The uppermost nozzle of a diffusion pump needs a cap that turns rising oil vapour downward and outward. Heights count from the top of the nut that clamps the jet stack.

- Tie rod: M6, stands 6 mm above the nut. The cap screws onto it and locks the nut.
- Plug below: a round rim of 40.6 mm, with its upper edge at −5 mm. The ring throat between rim and cap must be about 1.3 mm and open out below.
- On top: a ceramic standoff, 9 mm across, held by a vented M4 stud that reaches 6 mm into the cap.
- Room: a cold cone surrounds the cap without touching. Its flat underside is at +18.5 mm, 40 mm across, and it widens by 22° a side down to −21.5 mm. The standoff passes through its collar, 15 mm across with a 12 mm hole, which hangs down to +17 mm.
- Load: 1 bar from below for a moment, if air bursts in.
- The cap is removed for cleaning, from above.
- Vacuum, silicone oil at up to 240 °C.
- Yearly need: 300.

Two threads on one axis and a narrow throat make this a turned part, in 304 for hot oil.

The roof is 13.5 mm thick, because both threads lie in it end to end. M6 enters 7.5 mm from below, more than the rod's 6 mm. M4 comes from above and opens into the space over the rod, so trapped gas escapes through the vented stud.

Under the roof the cap is a cone with a wall of about 1 mm. Inside, it widens from 39.2 to 52 mm, which leaves 1.3 mm at the plug's upper edge and more below it. Outside, it runs from 30 mm at the top to 54 mm at the rim, 29 mm lower. That slope nearly follows the cold cone and keeps about 6 mm from it, with 5 mm above the top, or 3.5 mm under the collar.

An air burst lifts the cap with 0.1 × π × 27² = 229 N, or 11 MPa in the M6 rod. The sloping outside offers no grip, so two 3.2 mm holes in the top, 20 mm apart, take a pin spanner.

The part in build123d (millimetres):

```python
"""Jet cap, drawn upside down: its top is at z = 0, and the top of the nut at z = 13.5."""

from build123d import *

JET_T = 1
ROD_D = 6
CAP_THREAD, CAP_CORE, CAP_PIN_D, CAP_PIN_DEEP, CAP_PIN_R = 7.5, 9, 3.2, 4, 10  # two holes take a pin spanner
JET_CAP_TOP_R, JET_CAP_RIM_R, JET_CAP_H, JET_CAP_CROWN, JET_CAP_ROOF_R = 15, 27, 29, 13.5, 19.6
STANDOFF_THREAD = 4


def half_section(*points):
    with BuildSketch(Plane.XZ) as section:
        Polygon(*points, align=None)
    return section.sketch


with BuildPart() as cap:
    revolve(half_section((0, 0), (JET_CAP_TOP_R, 0), (JET_CAP_RIM_R, JET_CAP_H), (JET_CAP_RIM_R - JET_T, JET_CAP_H),
                         (JET_CAP_ROOF_R, JET_CAP_CROWN), (0, JET_CAP_CROWN)))
    Hole(STANDOFF_THREAD / 2)
    with Locations((0, 0, JET_CAP_CROWN)):
        CounterBoreHole((ROD_D - 1) / 2, ROD_D / 2, CAP_THREAD, CAP_CORE)
    with PolarLocations(CAP_PIN_R, 2):
        Hole(CAP_PIN_D / 2, CAP_PIN_DEEP)

result = cap.part
```
